Covers one track of a cleaning robot and joins the central roof. The same part goes on both sides, turned round. Datum: robot centre at glass level; x along travel, y toward the track.

- Four-post mounting shared with the other side: here, M6 threads at x ±264, y 233, z 201.
- Track: y 285 to 385, upper run at z 192. At each end it turns about x ±305, z 96, with a radius of 97. Tensioning can move one end up to 4 further out.
- Roof: 1.5 mm sheet, top at z 253, x ±170, edge at y 122. M4 fixings at y 111.5: x -139, 60 and 139 on one side; x -139, 60, 115 and 139 on the other.
- A 20 mm button, its top at z 249, stands at x 0, y 93 on one side. A finger presses it through a 30 mm hole in the roof.
- Battery hatch in the roof: 1.5 mm sheet, underside at z 251.5, x 36 to 170, edge at y 99.5 on both sides. It closes down onto this cover.
- Bow handle: M6, 136 mm apart, at y 230.
- End gussets: two M4 each, 16 mm apart, on the slope's ends.
- Outdoor use, lifted often. 300 a year.

Weight counts because people lift the cover often, so it is 1.5 mm 5052-H32 sheet, stiffened by its folds. It is laser cut, folded and powder coated.

The flat wing rests on the posts and reaches y 388, just past the track. Its underside at 201 leaves 9 mm above the upper run. At x ±345 it folds down 45 degrees for 46 mm, following the track round the end with about 5 mm to spare, or 2.6 mm where the track is tensioned fully out.

From y 185 a slope rises at 38 degrees to the roof and narrows from ±247 to ±170. A 26 mm lip then runs under the roof sheet, so water sheds over the joint. It ends at y 96, so its last 3.5 mm carries the edge of the closed hatch.

To suit both sides, the lip has 4.5 mm holes at x ±60, ±115 and ±139. Turned round, the same six match either set of roof fixings. The notch for the button is also on the centre line and is simply unused on the other side.

The model, in CadQuery:

```python
"""Track cover, drawn with its track on the -y side: the brief's y is -y here."""

from math import atan2, degrees, hypot, radians, tan
import cadquery as cq

BOTH = (-1, 1)
CLEAR = {3: 3.4, 4: 4.5, 5: 5.5, 6: 6.6, 8: 9}
SIDE_TOP = 156
POST = (264, 233)
POST_H = 45
SWITCH_Y = -93
COVER_T, WING_X, WING_IN, WING_OUT, WING_SKIRT, SKIRT_ANGLE = 1.5, 345, 185, 388, 46, 45
WING_Z = SIDE_TOP + POST_H + COVER_T
ROOF_X, ROOF_Y, ROOF_Z, FLANK_FOOT_X = 170, 122, 253, 247
FLANK_RISE, FLANK_RUN = ROOF_Z - COVER_T - WING_Z, WING_IN - ROOF_Y
FLANK_ANGLE, FLANK_L = degrees(atan2(FLANK_RISE, FLANK_RUN)), hypot(FLANK_RISE, FLANK_RUN)
FLANK_FOOT = cq.Location((0, -WING_IN, WING_Z), (0, 0, 1), 90)
FLANK = FLANK_FOOT * cq.Location((0, 0, 0), (0, 1, 0), -FLANK_ANGLE)  # x runs up the slope
CREASE = degrees(atan2(FLANK_L, FLANK_FOOT_X - ROOF_X))
GUSSET_SCREWS = [(-9, -24), (-9, -8)]
COVER_LIP, STUD_Y, STUD_X = 26, 111.5, (-139, 60)
HATCH_Y = 99.5
HATCH_GAP = 1
HINGE_AT = (127, HATCH_Y + HATCH_GAP / 2)
HINGE_SCREWS = [(-12, 11.5), (12, 11.5)]
BUTTON_HOLE_D = 30
COVER_HANDLE, COVER_HANDLE_Y = (136, 46, 18, 18), 230  # span, height to the grip's middle, diameter, bend radius
RELIEF = 2


def symmetric(half):
    return half + [(-x, y) for x, y in reversed(half)]


def bend_centre(angle):
    """Height of the bend's axis over the face; the inner radius is the sheet's thickness."""
    return -2 * COVER_T if angle > 0 else COVER_T


def setback(angle):
    """Distance from the sharp corner to the start of the bend."""
    return abs(bend_centre(angle) * tan(radians(angle / 2)))


def flange(edge, width, angle, leg, tip, radius=0):
    """Bend and leg on an edge whose x points out of the sheet, folded away from the face if the angle is positive.
    leg is the length from the sharp corner, tip the width at its end."""
    start, centre = setback(angle), bend_centre(angle)
    bend = (
        cq.Workplane("YZ", origin=(-start, 0, 0))
        .moveTo(0, -COVER_T / 2)
        .rect(width, COVER_T)
        .revolve(abs(angle), (0, centre), (1 if angle > 0 else -1, centre))
    )
    plate = (
        cq.Workplane("XY")
        .polyline([(start, -width / 2), (leg, -tip / 2), (leg, tip / 2), (start, width / 2)])
        .close()
        .extrude(-COVER_T)
    )
    if radius:
        plate = plate.edges("|Z and >X").fillet(radius)
    folded = bend.union(plate.rotate((0, 0, 0), (0, 1, 0), angle))
    return cq.Workplane(obj=folded.val().moved(edge))


def holes(face, points, d):
    """Cutters through the sheet behind the face."""
    return cq.Workplane(cq.Plane(face)).pushPoints(points).circle(d / 2).extrude(2 * COVER_T, both=True)


# wing, with a relief notch at each end of the flank's bend
wing_x = WING_X - setback(SKIRT_ANGLE)
bend_y = -WING_IN - setback(-FLANK_ANGLE)
cover = (
    cq.Workplane("XY", origin=(0, 0, WING_Z))
    .polyline(symmetric([
        (wing_x, -WING_OUT),
        (wing_x, -WING_IN),
        (FLANK_FOOT_X + RELIEF, -WING_IN),
        (FLANK_FOOT_X + RELIEF, bend_y - COVER_T / 2),
        (FLANK_FOOT_X, bend_y - COVER_T / 2),
        (FLANK_FOOT_X, bend_y),
    ]))
    .close()
    .extrude(-COVER_T)
)

# skirts
skirt_w = WING_OUT - WING_IN
for s, turn in ((1, 0), (-1, 180)):
    edge = cq.Location((s * WING_X, -(WING_OUT + WING_IN) / 2, WING_Z), (0, 0, 1), turn)
    cover = cover.union(flange(edge, skirt_w, SKIRT_ANGLE, WING_SKIRT, skirt_w, 3))

# flank and the lip under the roof
crest = FLANK_L - setback(FLANK_ANGLE)
cover = cover.union(flange(FLANK_FOOT, 2 * FLANK_FOOT_X, -FLANK_ANGLE, crest, 2 * ROOF_X))
lip_w = 2 * (ROOF_X - 4)
cover = cover.union(flange(FLANK * cq.Location((FLANK_L, 0, 0)), lip_w, FLANK_ANGLE, COVER_LIP, lip_w, 3))

# posts and handle
wing = cq.Location((0, 0, WING_Z))
cover = cover.cut(holes(wing, symmetric([(POST[0], -POST[1]), (COVER_HANDLE[0] / 2, -COVER_HANDLE_Y)]), CLEAR[6]))

# studs, hinges and switch
lip = cq.Location((0, 0, ROOF_Z - COVER_T))
hinge = [(HINGE_AT[0] + u, -HINGE_AT[1] - v) for u, v in HINGE_SCREWS]
cover = cover.cut(holes(lip, symmetric([(STUD_X[1], -STUD_Y)] + hinge), CLEAR[4]))
cover = cover.cut(holes(lip, [(0, SWITCH_Y)], BUTTON_HOLE_D))

# gussets
for s in BOTH:
    gusset = FLANK * cq.Location((FLANK_L / 2, -s * (ROOF_X + FLANK_FOOT_X) / 2, 0), (0, 0, 1), -s * CREASE)
    cover = cover.cut(holes(gusset, [(u, s * v) for u, v in GUSSET_SCREWS], CLEAR[4]))

result = cover
```
